Bobbins on a coil winder are gripped between a pair of loose clamping pieces that slide by hand on a 10 mm threaded arbor. The pair is squeezed with 500 N between a fixed shoulder 20 mm across and a nut with an 18 mm face; it must centre bobbins with bores of 17 to 22 mm and clamp smaller ones, with bores from 11 mm. The arbor is 117 mm long and also holds an 11.5 mm nut and a bobbin of up to 50 mm, which leaves at most 27 mm for each piece, and 4,000 a year are needed.

One reversible shape does both jobs: a cone with its tip inward centres a bore, and turned round it offers a flat face 25 mm across. Two equal pieces also mean only one part to make.

The taper runs from 15 to 25 mm, so bores of 17 to 22 mm land well inside it. It is 19 mm long, a slope of 14.7° to the axis. The tangent of that is 0.26, above the friction coefficient of oiled steel, about 0.15, but below that of dry steel on plastic, about 0.3. So the cone can stick in a dry plastic bobbin: after a squeeze of 500 N it takes a pull of 500 × (0.3 − 0.26) / (0.3 + 0.26), about 35 N, to free it, which a hand can give. A 4.5 mm cylindrical land behind the taper gives the fingers a hold and brings the length to 23.5 mm.

In a 22 mm bore each cone goes in 13.3 mm, so in such a bobbin under 27 mm long the two tips meet before they grip. One piece is then turned round, and clamps with its flat face while the other centres. Under about 14 mm that fails too, and a bobbin with this bore can only be clamped between two flat faces, uncentred. So the cone as drawn misses the need to centre bores up to 22 mm. Its taper must be shortened to 5 mm, at 45° to the axis, and its land lengthened to 18.5 mm, which keeps the length. Each cone then goes in only 3.5 mm, and with the other turned round it centres any such bobbin over 4 mm long. At 45° it doesn't stick in dry plastic either.

The bore is 10.1 mm, to slide over the thread's crests with little play. Both its ends are chamfered because either may lead. The part is turned from free-cutting bar, with taper and bore in one chucking so that they run true to each other, and blackened.

CAD program (CadQuery, mm):

```python
"""Clamp cone."""

import cadquery as cq

CONE_D, CONE_TIP, CONE_L, CONE_LAND, CONE_BORE = 25, 15, 23.5, 4.5, 10.1

bore = CONE_BORE / 2
cone = (
    cq.Workplane("XZ")
    .polyline([
        (bore, 0.5), (bore + 0.5, 0), (CONE_D / 2 - 0.3, 0), (CONE_D / 2, 0.3), (CONE_D / 2, CONE_LAND), (CONE_TIP / 2, CONE_L),
        (bore + 0.5, CONE_L), (bore, CONE_L - 0.5),
    ])
    .close()
    .revolve(360, (0, 0, 0), (0, 1, 0))
    .faces(">Z")
    .edges(cq.selectors.RadiusNthSelector(-1))
    .fillet(0.5)
)

result = cone
```
